Where a robot's head meets its torso, an open recess shows servo, screws and wiring; a liner has to hide them, 100 times a year. Take the crossing of the head's turning and nodding axes as datum. The recess is 136 mm wide, reaches 57 mm behind and is open at the torso's front, 73 mm ahead; the lower edge of that opening is 129 mm below, and the recess has no floor of its own. A metal bridge lies 170 mm below, with M3 threads at 40 mm either side, 26 ahead, and on the centre line, 46 behind. A 40 mm square servo reaches 127 mm below the datum. From it rises a neck of 10 × 36 mm that turns 45° each way, with two thin cables beside it. The nodding chin, 128 mm wide, sweeps a radius of 94 mm; while it is down in the recess, the controller narrows the head's turn. The liner carries no load but is wiped clean.

The shape is a curved tray with a scoop and long legs, which suits sintered PA12 at this number. Painted, it wipes clean. Walls are 2.3 mm, and 1.9 mm round the bores of the posts, as nothing loads it.

The main floor lies 89 mm below the datum, well above the servo. A 42 mm hole passes the neck, whose corners turn on a radius of 18.7 mm, so 2.3 mm stays free and the cables fit beside the blade.

In front, the floor rises into a cowl that hides the servo from people facing the robot. Its scoop has a radius of 96 mm about the nodding axis, about 2 mm outside the chin's path, and its lip ends 68 mm below the datum. The cowl's front is curved to a 170 mm radius. The side walls stand 130.8 mm apart, which leaves the chin 1.4 mm on each side. These gaps hold for a head that faces ahead: nodded and turned too far, it would strike the liner, so the part relies on the controller's limit.

Three hollow posts, 10 mm across, reach down to the bridge. The screw heads sit 6 mm above it, at the bottom of the posts, so the screws can stay short.

CAD program (FreeCAD, mm):

```python
"""Neck liner."""

import FreeCAD as App
import Part
from FreeCAD import Vector

NECK_Y, NECK_Z = -12, 467  # where the two head axes cross, from the waist axis
CLEAR = {2.5: 2.9, 3: 3.4, 4: 4.5, 5: 5.5, 6: 6.6, 8: 9, 10: 11}  # clearance holes, ISO 273
COUNTERBORE = {2.5: 5.2, 3: 6.2, 4: 7.8, 5: 9.5, 6: 11, 8: 14.5, 10: 17.5}
X, Y = Vector(1, 0, 0), Vector(0, 1, 0)


def block(x, y, z):
    return Part.makeBox(x[1] - x[0], y[1] - y[0], z[1] - z[0], Vector(x[0], y[0], z[0]))


def outline(corners, radii):
    """A face through square corners, each rounded to its radius."""
    arcs = []
    for i, (corner, r) in enumerate(zip(corners, radii)):
        before = corners[i - 1] - corner
        after = corners[(i + 1) % len(corners)] - corner
        start = corner + before.normalize() * r
        end = corner + after.normalize() * r
        centre = start + end - corner
        middle = centre + (corner - centre).normalize() * r
        arcs.append((start, middle, end))
    edges = []
    for i, (start, middle, end) in enumerate(arcs):
        edges.append(Part.Arc(start, middle, end).toShape())
        edges.append(Part.makeLine(end, arcs[(i + 1) % len(arcs)][0]))
    return Part.Face(Part.Wire(edges))


def rounded(u, v, r):
    return [(u[0], v[0], r), (u[1], v[0], r), (u[1], v[1], r), (u[0], v[1], r)]


def prism(points, span, axis):
    """An outline drawn out along an axis: points are (y, z, radius) along X and (x, z, radius) along Y."""
    if axis == X:
        corners = [Vector(span[0], u, v) for u, v, r in points]
    else:
        corners = [Vector(u, span[0], v) for u, v, r in points]
    return outline(corners, [r for u, v, r in points]).extrude(axis * (span[1] - span[0]))


FAR = 300
COVER_WEB = 6
TORSO_HALF = 85
TORSO_TOP = 434
TORSO_SIDE = [(-TORSO_HALF, -TORSO_HALF, 72), (TORSO_HALF, -TORSO_HALF, 84), (TORSO_HALF, TORSO_TOP, 45), (-TORSO_HALF, TORSO_TOP, 52)]
NECK_HALF, NECK_LOW, NECK_BACK, NECK_FLOOR = 68, 338, 45, 378
BRIDGES = (84, 285)
BRIDGE_T = 12

LINER_POSTS, LINER_T = ((-40, -38), (40, -38), (0, 34)), 2.3
COWL_FRONT, COWL_R, COWL_TOP, CHIN_R = -83, 170, 399, 96


def neck_room(wall):
    """The air in the neck's recess, or with wall the liner round it. The cowl rises in front as high as the nodding chin lets it."""
    half = NECK_HALF - 0.3 - LINER_T + wall
    low = NECK_LOW + 0.3 + LINER_T - wall
    back = NECK_BACK - 0.3 - LINER_T + wall
    floor = NECK_FLOOR - wall

    chin = Part.makeCylinder(CHIN_R + wall, FAR, Vector(-FAR / 2, NECK_Y, NECK_Z), X)
    chin = chin.fuse(block((-FAR, FAR), (NECK_Y, FAR), (floor, 500)))
    chin = chin.cut(block((-FAR, FAR), (-FAR, FAR), (0, floor))).removeSplitter()

    cowl = Part.makeCylinder(COWL_R - wall, COWL_TOP - wall, Vector(0, COWL_FRONT + COWL_R, 0))
    cowl = cowl.cut(chin)

    room = prism(rounded((-half, half), (low, 500), 11.4 + wall), (-FAR, back), Y)
    return room.cut(cowl).removeSplitter()


torso_body = prism(TORSO_SIDE, (-TORSO_HALF, TORSO_HALF), X)
part = neck_room(LINER_T).common(torso_body)

post_foot = BRIDGES[1] + BRIDGE_T
posts = [Part.makeCylinder(10 / 2, NECK_FLOOR - post_foot + 2, Vector(x, y, post_foot)) for x, y in LINER_POSTS]
part = part.fuse(posts).removeSplitter()
part = part.cut(neck_room(0))

# Clearance holes through the web, under counterbores that rise from the places where the heads bear
holes = []
for x, y in LINER_POSTS:
    holes.append(Part.makeCylinder(CLEAR[3] / 2, COVER_WEB, Vector(x, y, post_foot)))
    holes.append(Part.makeCylinder(COUNTERBORE[3] / 2, 90, Vector(x, y, post_foot + COVER_WEB)))
holes.append(Part.makeCylinder(42 / 2, 10, Vector(0, NECK_Y, NECK_FLOOR + 1 - 10)))
for hole in holes:
    part = part.cut(hole)

result = part.removeSplitter()
Part.show(result)
```
